In a serving robot with two drawers, this is the visible top of each one, round a tray that stands on the pan below; 200 a year. Measured from the drive axle's middle, the tray's body is 374 x 474 with 19 mm corners, centred 163 ahead, under a 400 x 500 rim; the pan's walls are 190 out and run forward to the front band, with flanges to 204 from 395 ahead to 115 behind, and the pan's front end, 407 ahead, is turned up and welded to the deck, while its back is 120 behind; fixed rails stand 205 out and begin 385 ahead. The front band's inside is 497 wide, bowed to 898.5 radius with 43.5 corners, nose 478.5 ahead, ending 386 ahead; a handle with M4 screws at 96 centres sits 446 ahead, an M8 latch 210 left and 412 ahead, screwed into a block welded under the deck, and a guest may press on the nose with 100 N.

The deck covers the gap between tray and drawer and joins the pan to the front band. The pan carries the tray, so 1.5 mm aluminium is enough. It is laser cut flat and welded to both.

Its plan is a T. The nose fills the band, 497 wide. Behind 386 mm the deck narrows to 408, to slide between the rails with 1 mm a side.

The opening is 380 x 480 with 22 mm corners, 3 mm round the tray's body, and the tray's rim covers that gap. Its long edges fall on the pan's walls, so the 14 mm side strips lie on the pan's flanges and don't have to span anything. A push on the nose goes through the welds into those walls.

Two 4.5 mm holes take the handle and one of 9 mm the latch. Cut edges are broken 0.25, since guests' hands pass over them.

CAD program (FreeCAD, mm):

```python
"""Drawer deck. x = y = 0 is at the drive axle's middle, ahead is -y and left is +x; z = 0 is the deck's underside."""

import math
import FreeCAD as App
import Part
from FreeCAD import Vector

SIDES = (1, -1)  # left, right
CLEAR = {3: 3.4, 4: 4.5, 5: 5.5, 6: 6.6, 8: 9}  # clearance holes, ISO 273 medium
EDGE_BREAK = 0.25  # pieces that hands meet, and that are too large to tumble, have their cut edges brushed to this at the bench
SQUARE_HOLE = 10  # holes under this size keep their square edge, for the handle's screws and the latch
HALF_W = 250
HALF_L = 480  # from the axle to the front band's outside
BOW_R = 900
BOW_ANGLE = 13.5
CORNER_R = 45
SHEET_T = 1.5  # deck, pan and front band
FRONT_Y = -385
RAIL = 45
RAIL_IN = HALF_W - RAIL
SEAM = 1
PAN_Y = (-407, 120)
TRAY_Y = -163
DEEP_TRAY = (400, 500, 48)
TRAY_RIM = 13
TRAY_R = 32
TRAY_PLAY = 3
PULL_Y = -446
PULL_PITCH = 96
LOCK_X = 210
LOCK_Y = -412


def rounded(path, radii):
    """Edges of a polyline whose corners are rounded."""
    edges, at = [], path[0]
    for before, corner, after, r in zip(path, path[1:], path[2:], radii):
        a, b = (corner - before).normalize(), (after - corner).normalize()
        half = a.getAngle(b) / 2
        back = r * math.tan(half)
        start, end = corner - a * back, corner + b * back
        middle = corner + (b - a).normalize() * (r / math.cos(half) - r)
        edges += [Part.LineSegment(at, start).toShape(), Part.Arc(start, middle, end).toShape()]
        at = end
    return [*edges, Part.LineSegment(at, path[-1]).toShape()]


def cut_edges(sheet, t):
    """The edges that the laser leaves on both sides of a sheet of thickness t, but those of small holes."""
    edges = [e for e in sheet.Edges if abs(e.CenterOfMass.z - t / 2) > t / 4]
    return [e for e in edges if not (len(e.Vertexes) == 1 and e.Length < math.pi * SQUARE_HOLE)]


def bow(inset, to_y):
    """Corners of the bowed front, inset from the front band's outside, with its sides running back to to_y."""
    angle = math.radians(BOW_ANGLE)
    x, tip = HALF_W - inset, BOW_R - HALF_L - (BOW_R - inset) / math.cos(angle)
    corner = tip + x * math.tan(angle)
    return [(-x, to_y), (-x, corner), (0, tip), (x, corner), (x, to_y)]


def bow_radii(inset):
    return CORNER_R - inset, BOW_R - inset, CORNER_R - inset


def bow_face(inset, to_y):
    corners = [Vector(x, y, 0) for x, y in bow(inset, to_y)]
    edges = rounded(corners, bow_radii(inset))
    edges.append(Part.LineSegment(corners[-1], corners[0]).toShape())
    return Part.Face(Part.Wire(edges))


def holes(places, d):
    """Round holes through the sheet, as cylinders."""
    return [Part.makeCylinder(d / 2, SHEET_T + 2, Vector(x, y, -1)) for x, y in places]


brushed = True

deck = bow_face(SHEET_T, FRONT_Y - SEAM).extrude(Vector(0, 0, SHEET_T))
pan_w = 2 * (RAIL_IN - SEAM)
pan = Part.makeBox(pan_w, PAN_Y[1] - PAN_Y[0], SHEET_T, Vector(-pan_w / 2, PAN_Y[0], 0))
deck = deck.fuse(pan).removeSplitter()

# opening round the tray
open_w, open_l = (v - 2 * (TRAY_RIM - TRAY_PLAY) for v in DEEP_TRAY[:2])
opening = Part.makeBox(open_w, open_l, SHEET_T + 2, Vector(-open_w / 2, TRAY_Y - open_l / 2, -1))
uprights = [e for e in opening.Edges if e.BoundBox.ZLength > SHEET_T]
opening = opening.makeFillet(TRAY_R - TRAY_RIM + TRAY_PLAY, uprights)
deck = deck.cut(opening)

for hole in holes([(s * PULL_PITCH / 2, PULL_Y) for s in SIDES], CLEAR[4]) + holes([(LOCK_X, LOCK_Y)], CLEAR[8]):
    deck = deck.cut(hole)

if brushed:
    deck = deck.makeChamfer(EDGE_BREAK, cut_edges(deck, SHEET_T))

result = deck
Part.show(result)
```
